Behind this panel on the side of an underwater robot lies a battery that is changed after every dive to 500 m. In mm from the robot's centre, it fills an oval recess, 248 long and 212 high, crossed by an upright strip 92 wide that meets water gullies 143 up and down; the recess's floor lies 240 out. The outside continues an ellipsoid, 365 half-long and 300 in radius. Posts for M5 screws end 238 out at ±54 along and ±82 up, under bonded sleeves 17 long and 8 across with an 11 mm flange. An upright thruster tunnel, 82 across, has its axis 240 out, and holds a duct 99 across between 110 and 156 up. A scanner's port grazes the lower aft edge. The panel must add lift; three a year.

Lift at 500 m calls for syntactic foam, which pressure doesn't crush. I mill the panel from a block, then seal and paint it. At three a year, a mould isn't worth having.

The outline is the recess less 0.5 mm all round, cut off straight 96 mm up and down. The back is flat, except for a half-round groove of 41 mm radius: the outer half of the thruster tunnel. That leaves 300 − 281 = 19 mm of foam at the middle. Toward the gullies the skin curves inward, and about 105 mm from the middle the groove would break through it, under a lip that runs out to nothing. Carried on to the gullies at 143 mm, each end of the strip would split there into two fragile horns. At the top they would be thinned further by a seat 100 mm across, to clear the duct by 0.5 mm. This seat is wider than the strip, so the upper horns would be about 0.2 mm thick at the tips, and break off beside the thruster. I therefore end the panel 96 mm up and down, where the groove still leaves 284 − 281 = 3 mm of foam. This costs about 3% of the foam. Beyond the panel the strip stays open, and the recess's own walls flank the water. The panel stops 110 − 96 = 14 mm short of the duct and needs no seat, but some of the thruster's water can slip through that gap.

Four 8.2 mm holes take the sleeves, with room for glue. Recesses 12 mm across sink the screw heads about 27 mm below the skin, where rock can't reach them.

CAD program (build123d, mm):

```python
"""Starboard cover, drawn about the robot's centre: x points to the bow, y up and z outward."""

from collections import namedtuple
from build123d import *

BODY_A, BODY_R, BODY_END = 365, 300, 350  # an ellipsoid about x, cut off at both ends
SEAM = 0.5
SIDE_Y = 138
POCKET_R = 10  # corners of milled pockets
COVER_B, COVER_ARCS, COVER_Y, COVER_STRIP, COVER_CORNER = 106, (96, 140), 240, 46, 10
TROUGH_Z = 190
TUNNEL_R = 41
COVER_SCREW = (54, 82)
SIDE_SCREW_Y = 255
SHELL_CBORE = 12
POST_HOLE = 13
SLEEVE_D = 8
SLEEVE_FLANGE = (11, 1.5)
SLEEVE_GLUE = 0.2
HEAVE_WAY = 28
HEAVE_Y = COVER_Y
WEDGE_X = (178, 207)
SWAY_CABLE_X = 214
HEAD_D = 66
Head = namedtuple("Head", "d face bore seal flange dome ring_d top circle screws collar", defaults=(None,))
LASER = Head(d=84, face=68, bore=52, seal=58, flange=68, dome=(58, 29), ring_d=86, top=77, circle=77, screws=12, collar=(69, 3))  # collar: across, high
HOOD_TIP_R = 40
SIDE_CAMERA, SIDE_LASER = (173, -95), (-158, -90)  # places of the seats, along and up
WALL = 8
BIG_BORE = 154
LATCH_X = 100
SIGNS = (1, -1)
FAR = 400  # beyond the skin
Pocket = namedtuple("Pocket", "name outline low high")


def corners(x, y, about=(0, 0)):
    """The four points of a rectangular pattern."""
    return [(about[0] + a * x, about[1] + b * y) for a in SIGNS for b in SIGNS]


def patch(x0, x1, y0, y1, r=POCKET_R):
    """A rectangle between these edges, with round corners."""
    with BuildSketch() as sketch:
        with Locations(((x0 + x1) / 2, (y0 + y1) / 2)):
            RectangleRounded(abs(x1 - x0), abs(y1 - y0), r) if r else Rectangle(abs(x1 - x0), abs(y1 - y0))
    return sketch.sketch


def disc(x, y, r, stretch=0):
    """A circle, or a slot whose two centres lie stretch apart along x."""
    with BuildSketch() as sketch:
        with Locations((x, y)):
            SlotCenterToCenter(stretch, 2 * r) if stretch else Circle(r)
    return sketch.sketch


def outline(points, r=0, plane=Plane.XY):
    """A polygon, with all corners rounded if r is given."""
    area = sum(a[0] * b[1] - a[1] * b[0] for a, b in zip(points, [*points[1:], points[0]]))
    with BuildSketch(plane) as sketch:
        Polygon(*(points if area > 0 else points[::-1]), align=None)
        if r:
            fillet(sketch.vertices(), r)
    return sketch.sketch


def prism(pocket):
    return Solid.extrude(Pos(0, 0, pocket.low) * pocket.outline.face(), (0, 0, pocket.high - pocket.low))


def skin_section(plane):
    """Half of the body's outline, with its long axis along the plane's x."""
    with BuildSketch(plane) as sketch:
        Ellipse(BODY_A, BODY_R)
        Rectangle(2 * BODY_END, FAR, align=(Align.CENTER, Align.MIN), mode=Mode.INTERSECT)
    return sketch.sketch


def cover_outline(shrink=0):
    """The round cover: an oval of four arcs, with a strip over the heave tunnel."""
    with BuildSketch() as sketch:
        for s in SIGNS:
            with Locations((0, s * (COVER_ARCS[1] - COVER_B))):
                Circle(COVER_ARCS[1] - shrink, mode=Mode.ADD if s > 0 else Mode.INTERSECT)
        fillet([v for v in sketch.vertices() if abs(v.X) > 1], COVER_ARCS[0] - shrink)
        RectangleRounded(2 * (COVER_STRIP - shrink), 2 * (TROUGH_Z - 25), POCKET_R)
        fillet([v for v in sketch.vertices() if abs(abs(v.X) - COVER_STRIP + shrink) < 0.01 and abs(v.Y) < COVER_B], COVER_CORNER + shrink)
    return sketch.sketch


def side_shell_pockets(up, end):
    """up: 1 on the starboard side, -1 to port. end: 1 fore, -1 aft."""
    (cam_x, cam_z), (laser_x, laser_z) = SIDE_CAMERA, SIDE_LASER
    pockets = [
        Pocket("cover recess", cover_outline(), COVER_Y, FAR),
        Pocket("battery way", disc(0, 0, BIG_BORE / 2 + WALL + 2), SIDE_Y, FAR),
        Pocket("battery lug way", patch(end * 50, end * (LATCH_X + 14), -34, 34), SIDE_Y, FAR),
        Pocket("heave pylon way", patch(-HEAVE_WAY, HEAVE_WAY, up * 110, up * 176), SIDE_Y, FAR),
    ]
    if end > 0:
        pockets += [
            Pocket("camera port", disc(cam_x + 25, up * cam_z, HOOD_TIP_R + 1, 14), SIDE_Y, FAR),
            Pocket("camera seat room", disc(cam_x - 6, up * cam_z, HEAD_D / 2 + 2, 12), SIDE_Y, 216),
            Pocket("battery cable way", patch(80, 160, -8, 40), SIDE_Y, 215),
            Pocket("battery plug room", patch(80, 140, 8, 40), SIDE_Y, 234),
        ]
    else:
        pockets += [
            Pocket("laser port", disc(laser_x + 18, up * laser_z, LASER.ring_d / 2 + 1, 12), SIDE_Y, FAR),
            Pocket("laser seat room", disc(laser_x - 6, up * laser_z, HEAD_D / 2 + 2, 12), SIDE_Y, 202),
            *(Pocket("surge foot way", outline([(-128, s * TROUGH_Z - 24), (-128, s * TROUGH_Z + 24), (-310, s * TROUGH_Z + 58), (-310, s * TROUGH_Z - 58)], POCKET_R), SIDE_Y, FAR) for s in SIGNS),
        ]
    if up < 0:  # these take buoyancy from the port side, against the scoops and sway thrusters to starboard, so that no ballast goes on a list
        pockets += [Pocket("flooded room", patch(end * 146, end * x, -z, 42), SIDE_Y, floor) for x, z, floor in ((256, 104, 172), (216, 94, 208), (236, 42, 208), (186, 80, 232))]
    else:
        pockets.append(Pocket("sway wedge way", patch(end * (WEDGE_X[0] - 3), end * (SWAY_CABLE_X + 12), -21, 21), SIDE_Y, FAR))
    return pockets


def shell_screw_holes(points, back, post, head):
    """Room for a post from the back, and for a sleeve and its recessed screw from the front."""
    floor = head - SLEEVE_FLANGE[1]
    pockets = [Pocket("screw recess", disc(x, y, SHELL_CBORE / 2), floor, FAR) for x, y in points]
    pockets += [Pocket("screw hole", disc(x, y, (SLEEVE_D + SLEEVE_GLUE) / 2), back, floor) for x, y in points]
    return pockets + [Pocket("post hole", disc(x, y, POST_HOLE / 2), back, back + post + 1) for x, y in points if post]


def round_cover_outline():
    with BuildSketch() as sketch:
        add(cover_outline(SEAM))
        Rectangle(FAR, 2 * 96, mode=Mode.INTERSECT)  # ends where the tunnel still leaves 3 mm of foam, and short of the duct
    return sketch.sketch


def round_cover_pockets(up):
    return [p for p in side_shell_pockets(up, -1) if p.name == "laser port"] + shell_screw_holes(corners(*COVER_SCREW), COVER_Y, 0, SIDE_SCREW_Y)


up = 1

with BuildPart() as cover:
    revolve(skin_section(Plane.XY), Axis.X, 180)
    extrude(Pos(0, 0, COVER_Y) * round_cover_outline(), FAR, mode=Mode.INTERSECT)
    extrude(Plane.XZ * disc(0, HEAVE_Y, TUNNEL_R), TROUGH_Z, both=True, mode=Mode.SUBTRACT)
    for pocket in round_cover_pockets(up):
        add(prism(pocket), mode=Mode.SUBTRACT)

result = cover.part
```
